The right-hand jaw of a two-finger gripper is a lever: a wedge pushes its tail aside and the finger on its nose closes. Datum: pivot axis, x toward the fingertip, y toward the gripper's centre line.

- Pivot: pressed-in bush, 12 mm outside, 8 mm long.
- Drive pin: 4 mm, at x −32, y 9, pressed in and standing 10.5 mm out below; about 590 N.
- Finger: 6 mm thick, its root 17 mm long and spanning y −8 to 13, starting at x 9.5; two M4 countersunk screws from above at x 21, y −3.5 and 8.5.
- Finger's load: 183 N sideways and 20 N vertically, 92.5 mm from the pivot.
- Cheeks above and below, 10 mm apart, guide it and end at x 8.
- Behind x −27 only y 4 to 16 is free. The other jaw mirrors this one about y 16.
- Swing 2.7°; splashes; 400 a year.

This jaw slides between two cheeks and grips a pressed pin, so it wants a hard, flat, rustproof body: stainless 420, milled, hardened and ground to 9.9 mm. That leaves 0.1 mm of play.

The body is 21 mm wide. At the pivot the bush's hole leaves 2 mm on one side and 7 mm on the other. The 17 N·m there stresses the section to about 52 MPa, so the thin side is acceptable.

Behind x −25.5 the jaw narrows to an 8 mm tail that fits the free strip, rounded about the pin with 2 mm of wall. A 3.5 mm blend softens the step. The pin's hole is ground to 3.99 mm, since a hard tail cannot be reamed.

At the nose a lap 5 mm deep takes the finger. Its step at x 9.5 stops the root from twisting under the screws.

The part in build123d (millimetres):

```python
"""Right jaw."""

from build123d import *

CLEARANCE = {2: 2.4, 3: 3.4, 4: 4.5, 5: 5.5}
COUNTERSINK = 8.1
LEAD_IN = 0.3
ROOT_R = 0.5  # inside corners of hardened pieces
HOUSING_W = 48
JAW_ROOM = 10
PIVOT_Y = 16
JAW_BUSH_D = 12
JAW_GAP, JAW_NOSE, JAW_LAP = 6, 26.5, 5
JAW_PLAY, JAW_STEP, JAW_SHOULDER, JAW_BLEND = 0.1, 9.5, -25.5, 3.5
PIN_AT = (-32, -9)
TAIL_W = 8
PIN_HOLE = 3.99  # ground, for an m6 pin in the hard tail
FINGER_SCREW_X, FINGER_SCREW_PITCH = 21, 12
JAW_T = JAW_ROOM - JAW_PLAY
JAW_IN, JAW_OUT = JAW_GAP / 2 - PIVOT_Y, HOUSING_W / 2 - PIVOT_Y
SIDES = (1, -1)
JAW_HOLES = [(FINGER_SCREW_X, (JAW_IN + JAW_OUT + s * FINGER_SCREW_PITCH) / 2) for s in SIDES]
DOWN = (Align.CENTER, Align.CENTER, Align.MAX)


def facing(way, points):
    """Locations at points on a face that looks this way."""
    return Locations(*[Plane(origin=p, z_dir=way).location for p in points])


def flat_hole(d, depth, lead=0):
    Cylinder(d / 2, depth, align=DOWN, mode=Mode.SUBTRACT)
    if lead:
        Cone(d / 2, d / 2 + lead, lead, align=DOWN, mode=Mode.SUBTRACT)


def countersunk_hole(d, mouth, depth):
    flat_hole(d, depth, (mouth - d) / 2)


def outline(corners):
    """A face through corners (x, y) or (x, y, radius)."""
    with BuildSketch() as sketch:
        Polygon(*[c[:2] for c in corners], align=None)
        for x, y, radius in (c for c in corners if len(c) == 3):
            fillet(sketch.vertices().sort_by_distance((x, y, 0))[0], radius)
    return sketch.sketch


def make_left_jaw():
    tail = JAW_IN + TAIL_W
    with BuildPart() as jaw:
        with BuildSketch():
            add(outline([(JAW_NOSE, JAW_IN), (JAW_NOSE, JAW_OUT), (JAW_SHOULDER, JAW_OUT), (JAW_SHOULDER, tail, JAW_BLEND), (PIN_AT[0], tail), (PIN_AT[0], JAW_IN)]))
            with Locations(PIN_AT):
                Circle(TAIL_W / 2)
        extrude(amount=JAW_T)
        with BuildSketch(Plane.XZ):  # half lap for the finger
            add(outline([(JAW_STEP, 0), (JAW_NOSE, 0), (JAW_NOSE, JAW_LAP), (JAW_STEP, JAW_LAP, ROOT_R)]))
        extrude(amount=HOUSING_W, both=True, mode=Mode.SUBTRACT)
        with facing((0, 0, -1), [(0, 0)]):
            flat_hole(JAW_BUSH_D, JAW_T, LEAD_IN)
        with facing((0, 0, -1), [PIN_AT]):
            flat_hole(PIN_HOLE, JAW_T, LEAD_IN)
        with Locations(*[(x, y, JAW_T) for x, y in JAW_HOLES]):
            countersunk_hole(CLEARANCE[4], COUNTERSINK, JAW_T)
    return jaw.part


with BuildPart() as jaw:
    add(make_left_jaw())
    mirror(about=Plane.XZ, mode=Mode.REPLACE)

result = jaw.part
```
